A table-top robot stands on a clear ring, and this part is the floor under it. Ten are needed a year. Datum: ring centre, x to the right, y to the back.

- The ring, 480 mm outside with a 5 mm wall, is bonded on top and carries 9 kg.
- Two speakers stand on feet of 30 x 28 mm at (±275, -92). Each is held from below by two 2.9 mm screws at x ±8 mm from the foot's centre.
- Rubber feet, 10 mm across and 3 mm high, are glued underneath: six at radius 215 mm, at 30° and every 60°, and two at (±275, -104).
- To keep the robot from tipping under a 25 N push at its crown, this part weighs at least 2.5 kg.
- Its top lies no more than 6 mm above the table.
- Visitors look down on it through the ring. The table must not show, and it is wiped daily.

Weight in little height decides the material. The outline is about 0.19 m². Acrylic would have to be 11 mm thick to weigh 2.5 kg, but only 3 mm is free above the feet. Stainless sheet of 2 mm weighs 0.19 x 2 x 7.9 = 3.0 kg and puts the top at 5 mm.

I laser-cut disc and speaker arms as one piece, so no joint has to hold the speakers level. The disc has a radius of 242 mm, 2 mm more than the ring, which leaves a small ledge at the bond. The arms are one bar 40 mm wide that reaches 292 mm to each side; it covers the 28 mm speaker feet and the rubber feet under them. The rear corners where arms meet disc have 15 mm radii.

Four 3.4 mm holes pass the speaker screws, whose heads stay within the 3 mm under the plate. A mirror polish hides the table, reflects what stands above, and has no coating to wipe off.

CAD program (OpenSCAD, mm):

```openscad
// Floor plate.

$fn = 96;

CLEAR_3 = 3.4;
FLOOR_R = 242;
FLOOR_T = 2;
ARM_REACH = 292;
ARM_W = 40;
ARM_R = 3;
POD = [275, -92];
POD_SCREWS = [[-8, 0], [8, 0]];
FILLET_R = 15;

module circles(points, d) {
    for (p = points) translate(p) circle(d = d);
}

module arms() {
    translate([0, POD[1]])
        offset(r = ARM_R)
            square([2 * (ARM_REACH - ARM_R), ARM_W - 2 * ARM_R], center = true);
}

// Fills the corner between the disc and the upper edge of the right arm
module arm_fillet() {
    y = POD[1] + ARM_W / 2 + FILLET_R;
    x = sqrt(pow(FLOOR_R + FILLET_R, 2) - y * y);
    difference() {
        polygon([[0, 0], [0, POD[1]], [x, POD[1]], [x, y]]);
        translate([x, y]) circle(FILLET_R);
    }
}

module outline() {
    difference() {
        union() {
            circle(FLOOR_R, $fn = 360);
            arms();
            arm_fillet();
            mirror([1, 0]) arm_fillet();
        }
        circles([for (side = [-1, 1], s = POD_SCREWS) [side * POD[0] + s[0], POD[1] + s[1]]], CLEAR_3);
    }
}

linear_extrude(FLOOR_T) outline();
```
